- Outer support for one of the two pins on which a robot's elbow actuator swings.
- It lies flat on the outside of the arm's 6.35 mm side plate. Origin: the pin's axis; x forward, z up the arm.
- The pin is 10 mm in diameter. Its 14 mm collar sits in a recess 1.5 mm deep in the side plate's outer face, and this part must shut it in.
- Threads in the side plate: M5 at (0, -26) and (-26, 21). M6 through bolts at (-32, 51) and (-56, 51).
- The actuator puts 2.2 kN on the pin, 9.1 mm inside the side plate's bearing length, either way along the arm.
- A fabric cover starts 43 mm below the pin, and a window in the side plate 71 mm above it.
- Paint mist. 50 a year.

A short pin held by one thin plate would rock in its hole. A second plate 6.3 mm further out, centre to centre, gives it a couple to work against. That plate then carries 2.2 kN x 9.1 / 6.3 = 3.2 kN.

At 4.76 mm thick, the hole sees 3,200 / (10 x 4.76) = 67 MPa, which 6061-T6 takes well. The blank is laser-cut, and only the pin's hole is reamed, because play there would show at the elbow.

The outline runs round the pin and the four screws with 5 to 10 mm corner radii. It ends 37 mm below the pin and 65 mm above it, clear of cover and window. Being flat, it closes the collar's recess by itself. With it unscrewed, the pin pulls out.

The model, in build123d:

```python
"""Gusset. Here x and z start from the arm's shoulder axis, so the pin's axis is at x = 30, z = 165; the thickness runs along y."""

from functools import cache
from build123d import *

SPINE_X = -14
SPACER_Z = (216, 330, 483)
SPINE_BOLT_X = 12
GUSSET_T = 4.76
GUSSET_OUTLINE = [(14, 128, 5), (45, 128, 5), (52, 176, 10), (4, 230, 6), (-35, 230, 6), (-35, 200, 10)]
GUSSET_SCREWS = [(30, 139), (4, 186)]
TRUNNION_X, TRUNNION_Z, PIN_D = 30, 165, 10
METRIC = {2.5: (0.45, 2.9, 2, 4.5, 4.7, 5.6), 3: (0.5, 3.4, 2.5, 5.5, 5.7, 6.72), 4: (0.7, 4.5, 3, 7, 7.6, 8.96), 5: (0.8, 5.5, 4, 8.5, 9.5, 11.2),
          6: (1, 6.6, 5, 10, 10.5, 13.44), 8: (1.25, 9, 6, 13, 14, 17.92), 10: (1.5, 11, 8, 16, 17.5, 22.4)}
SUB = Mode.SUBTRACT
CENTRE = ((0, 0),)


def clearance(d):
    return METRIC[d][1]


def outline(points):
    """A polygon; a third number rounds that corner."""
    with BuildSketch() as sketch:
        Polygon(*[p[:2] for p in points], align=None)
        for p in points:
            if len(p) > 2:
                fillet(sketch.vertices().sort_by_distance((p[0], p[1], 0))[0], p[2])
    return sketch.sketch


def prism(sketch, start, end, axis="z", mode=Mode.ADD):
    plane = {"x": Plane.YZ.offset(start), "y": Plane.XZ.offset(-start), "z": Plane.XY.offset(start)}[axis]
    extrude(plane * sketch, end - start, dir=[float(axis == a) for a in "xyz"], mode=mode)


def rod(d, start, end, at=CENTRE, axis="z", mode=Mode.ADD):
    with BuildSketch() as sketch:
        with Locations(*at):
            Circle(d / 2)
    prism(sketch.sketch, start, end, axis, mode)


def bore(d, start, end, at=CENTRE, axis="z"):
    rod(d, start, end, at, axis, SUB)


SPINE_BOLTS = [(SPINE_X + way * SPINE_BOLT_X, z) for z in SPACER_Z for way in (1, -1)]
TRUNNION = [(TRUNNION_X, TRUNNION_Z)]


@cache
def make_gusset():
    with BuildPart() as part:
        prism(outline(GUSSET_OUTLINE), 0, GUSSET_T, "y")
        bore(PIN_D, 0, GUSSET_T, TRUNNION, "y")
        bore(clearance(5), 0, GUSSET_T, GUSSET_SCREWS, "y")
        bore(clearance(6), 0, GUSSET_T, SPINE_BOLTS[:2], "y")
    return part.part


result = make_gusset()
```
